Jewellery, letters and silver lie against this soft lining on the long inner walls of a wooden box.

From the box's floor and the wall's mid-length:
- the wall is 66 mm high, and a lid closes on its rim;
- the end walls are lined first, up to 62 mm, which leaves 268 mm between their linings;
- the top edge should run on level from theirs.

The bare long walls are 182 mm apart, and the contents need 175 mm of that. The lining must not tarnish silver, fray at its open top edge, or keep the lid from seating. There are two in a box, so 400 a year, and no cutting die is to be bought.

Polyester felt suits all of this: it is soft, its cut edge needs no hem, and it doesn't tarnish silver as wool does. At 2 mm thick, two linings leave 178 mm between them.

The piece is a plain rectangle, 267.8 x 62 mm, cut flat from sheet, so no die is needed. The length has 0.2 mm of room between the end linings and goes in without a buckle. Standing on the floor, the felt ends level with the end linings and leaves a bare band of 4 mm below the rim, well clear of the lid.

The model, in CadQuery:

```python
"""Long lining, drawn lying flat. The origin is the middle of the face that goes against the wall, 31 mm above the box's floor."""

import cadquery as cq

BODY_L = 290
WALL_T = 9
FIT = 0.2
FELT_T, LINING_H = 2, 62
INNER_L = BODY_L - 2 * WALL_T
LINED_L = INNER_L - 2 * FELT_T
width = LINED_L - FIT
length = LINING_H

result = cq.Workplane("XY").rect(width, length).extrude(FELT_T)
```
